Inside a servo motor's front shield, a 6205 ball bearing fixes the shaft lengthwise, and this part keeps its outer ring against the seat's shoulder. Taking the bearing's inner face as datum: the outer ring shows a face from 44 to 52 mm across and stands 0.2 mm proud of the hub; the turning inner ring is 33.6 mm across and the shaft behind it 30 mm. Four M5 screws come through the shield on a 63 mm circle, and their tips reach 5.5 mm past the datum. Windings begin 10.5 mm past it. The shaft may be pushed inward with 500 N when a pulley is changed. 5,000 are needed a year.

The screws arrive from the far side and nothing can be reached behind, so the part must be its own nut. A plain steel ring does that: turned from tube in free-cutting steel, drilled, tapped M5 and zinc plated.

It is 6 mm thick, so the screws enter it by 5.5 mm and stay below its back face. The windings are still 4.5 mm away. The push adds only 500 / 4 = 125 N to each screw.

The 44 mm bore matches the inner edge of the outer ring's face and clears the inner ring by 5.2 mm all round. The outside is 75 mm, which leaves 3.5 mm of metal beyond each thread. Because the bearing stands proud of the hub, the flat face bears on the ring first and clamps it. The rims of the bore and the outside have 0.5 mm chamfers; the mouths of the screw holes are drawn without.

CAD program (CadQuery, mm):

```python
"""Bearing retainer."""

import cadquery as cq

LEAD_IN = 0.5
RETAINER_CIRCLE = 63
RELIEF_D = 44
RETAINER_D, RETAINER_THICK = 75, 6


def quarter_turns(x, y):
    return [(x, y), (-y, x), (-x, -y), (y, -x)]


RETAINER_SCREWS = quarter_turns(RETAINER_CIRCLE / 2, 0)

# clamps the front bearing's outer ring
retainer = (
    cq.Workplane("XY")
    .circle(RETAINER_D / 2)
    .circle(RELIEF_D / 2)
    .extrude(RETAINER_THICK)
    .edges("%CIRCLE")
    .chamfer(LEAD_IN)
    .faces(">Z")
    .workplane(origin=(0, 0, 0))
    .pushPoints(RETAINER_SCREWS)
    .hole(5)
)

result = retainer
```
